The upper bearing of a servo's output shaft needs a bushing. It goes from below into a blind seat in an ABS cover, 9.0 mm across and 2.15 mm deep, whose ceiling has a 6.4 mm hole for the shaft. It must stay there without glue.

The shaft's journal is glass-filled nylon, 6.0 mm across. It swings at up to 52 rpm under a side load of 55 N. A shoulder on the shaft, 7.2 mm across, lies 0.2 mm below the bushing's lower face, which is 2.2 mm under the seat's ceiling; it runs against that face when someone pulls on the horn. Greased once, for life, at -20 to 60 °C. 500,000 a year.

Acetal slides well on nylon, while the cover's ABS would wear, so a separate ring is worth its place. It is injection moulded.

The outside is 9.04 mm, a nominal press of 0.04 mm in the 9.0 mm seat. Both ends have chamfers of 0.3 mm, and the upper one leads it in. The bore is 6.08 mm, which gives the journal 0.08 mm of play, slightly less once pressed in, with 0.1 mm chamfers at its mouths.

With a height of 2.2 mm it reaches the seat's ceiling and stands 0.05 mm out below, so the shaft's shoulder meets acetal and never the cover. The running length is 2.0 mm: 55 / (6 x 2) = 4.6 MPa, modest at this speed.

The gate sits on the lower face outside the 7.2 mm shoulder, where its stub can't rub.

The model, in CadQuery:

```python
"""Output bushing."""

import cadquery as cq

BUSH_D = 9.04
BUSH_BORE = 6.08
BUSH_H = 2.2
BUSH_CHAMFER, BUSH_MOUTH = 0.3, 0.1

bushing = (
    cq.Workplane("XY")
    .circle(BUSH_D / 2)
    .extrude(BUSH_H)
    .faces("<Z or >Z")
    .edges()
    .chamfer(BUSH_CHAMFER)
    .faces(">Z")
    .workplane()
    .hole(BUSH_BORE)
    .faces("<Z or >Z")
    .edges(cq.selectors.RadiusNthSelector(0))
    .chamfer(BUSH_MOUTH)
)

result = bushing
```
